This cover closes the inner end of a robot's motor wheel, holds a bearing and turns a brake disc. Distances are from the hub's end face, which is 140 mm outside and 128 mm inside, with six M3 threads on a 134 mm circle. The bearing, 47 x 12 mm, sits from 3 mm outside the face to 9 mm inside. Windings begin 4 mm inside, between radii of 39 and 53 mm. An encoder ring, 56 x 48 x 2 mm, is glued to the end of the cover's bearing boss, 9 mm inside. The brake disc floats on a 58 mm square with 10 mm corner radii, 11.1 to 16.9 mm outside; next to it stands a fixed plate with an 80 mm bore, and from 17 mm outside the brake's fixed body, with a 62 mm bore. A fixed 30 mm axle passes through. The bearing carries up to 0.5 kN, the brake 16 N m, and the wheel turns at 116 rpm. Two per robot, 2,000 a year.

A bearing seat, a thin web and a square drive in one piece suit die casting; milling the square from solid 2,000 times a year would cost more in machine time than it saves in tools. I use A380 and turn only what must run true: the bearing seat, and a 127.96 mm spigot that centres the cover in the hub.

The web is 4 mm thick and stays 5 mm from the windings. The square reaches 16.5 mm out, nearly the disc's full thickness, and its rounded corners measure about 74 mm across, which clears the 80 mm bore. It is hollow, with walls of about 4.5 mm, so that no thick lump shrinks in the casting, and has 1 degree of draft. A 31 mm bore leaves 0.5 mm round the axle.

The model, in CadQuery:

```python
"""Hub cover. Its z is the wheel's axis: the hub's end face lies at z = -44, and outside is toward -z."""

import cadquery as cq

HUB_SCREW_R = 67
DRUM_END = -44
INNER_BEARING_Z = -47
BEARING_W = 12
INNER_SEAT_R = 23.49
BRAKE_SQUARE = 58

HUB_BACK = DRUM_END - 5
STATOR_Z = INNER_BEARING_Z + BEARING_W
SQUARE_END = HUB_BACK - 11.5
HUB_COVER_PROFILE = [(15.5, HUB_BACK - 2), (26, HUB_BACK - 2), (26, HUB_BACK), (70, HUB_BACK), (70, DRUM_END), (63.98, DRUM_END), (63.98, DRUM_END + 2.5), (63.5, DRUM_END + 3),
                     (60, DRUM_END + 3), (59.8, DRUM_END - 1), (28.8, DRUM_END - 1), (28.5, STATOR_Z), (24, STATOR_Z), (INNER_SEAT_R, STATOR_Z - 0.5),
                     (INNER_SEAT_R, INNER_BEARING_Z), (20, INNER_BEARING_Z), (19.9, INNER_BEARING_Z - 1), (15.5, INNER_BEARING_Z - 1)]


def circle_edge(r):
    return lambda e: e.geomType() == "CIRCLE" and abs(e.radius() - r) < 0.01


def brake_square(grow=0):
    return cq.Sketch().rect(BRAKE_SQUARE + 2 * grow, BRAKE_SQUARE + 2 * grow).vertices().fillet(10 + grow)


def square_boss():
    """The hollow square on which the brake's disc floats."""
    boss = cq.Workplane("XY", origin=(0, 0, HUB_BACK)).placeSketch(brake_square()).extrude(SQUARE_END - HUB_BACK, taper=1)
    hollow = cq.Workplane("XY", origin=(0, 0, SQUARE_END)).placeSketch(brake_square(-4.5)).extrude(HUB_BACK - 2 - SQUARE_END, taper=3)
    return boss.cut(hollow)


cover = (
    cq.Workplane("XZ")
    .polyline(HUB_COVER_PROFILE)
    .close()
    .revolve(360, (0, 0, 0), (0, 1, 0))
)
cover = cover.edges().filter(circle_edge(59.8)).fillet(1)
cover = cover.edges().filter(circle_edge(28.8)).fillet(2)

bore = cq.Workplane("XY", origin=(0, 0, SQUARE_END)).circle(HUB_COVER_PROFILE[0][0]).extrude(HUB_BACK - SQUARE_END)
hub_screws = (
    cq.Workplane("XY", origin=(0, 0, HUB_BACK))
    .polarArray(HUB_SCREW_R, 0, 360, 6)
    .circle(3.4 / 2)
    .extrude(DRUM_END - HUB_BACK)
)

result = cover.union(square_boss()).cut(bore).cut(hub_screws)
```
